- Half of the closed iron path of a 12 kV voltage transformer for billing. Two equal halves meet inside a finished coil, are banded together and cast in resin.
- Datum: the coil's axis. The coil has a bore of Ø68, an outside of Ø120 and a length of 100 mm.
- The secondary has 180 turns for 57.7 V at 50 Hz. In an earth fault this rises 1.9 times, and the iron must not saturate.
- An earthing insert ends 103.5 mm from the axis, on the side of the return leg. The 0.5 mm steel band lies between it and the core.
- The casting is 150 mm wide and 260 mm long.
- 1800 halves a year.

Billing accuracy needs a small magnetising current, so the core is wound from 0.27 mm grain-oriented strip, with the flux along the grain all the way round. A wound ring can't enter a finished coil. It is therefore bonded, cut in two across both legs, and ground on the cut faces.

The leg is 34 × 56 mm. Its diagonal of 65.5 mm passes the Ø68 bore. With about 1810 mm² of iron, the flux density is 57.7 / (4.44 × 50 × 180 × 0.00181) = 0.8 T, and 1.52 T in an earth fault, below saturation.

The window is 52 mm wide, which leaves 9 mm for resin between coil and return leg. It is 130 mm high over both halves, or 15 mm beyond each end of the coil. The return leg's outer face then lies 103 mm from the axis, where the band meets the earthing insert. Inner corners have a radius of 4 mm, outer ones 38 mm, as the strip winds.

The part in CadQuery (millimetres):

```python
"""VT core. One half of a cut strip core; the wound limb lies on z."""

import cadquery as cq

VT_LIMB = (56, 34)
VT_WINDOW = (52, 130)


def core_outline(build):
    """The VT core's window, with so much wound round it."""
    return (
        cq.Workplane("XY", origin=(0, -(VT_LIMB[1] + VT_WINDOW[0]) / 2, 0))
        .box(
            VT_LIMB[0],
            VT_WINDOW[0] + 2 * build,
            VT_WINDOW[1] / 2 + build,
            centered=(True, True, False),
        )
        .edges("|X and >Z")
        .fillet(build + 4)
    )


core = core_outline(VT_LIMB[1]).cut(core_outline(0))

result = core
```
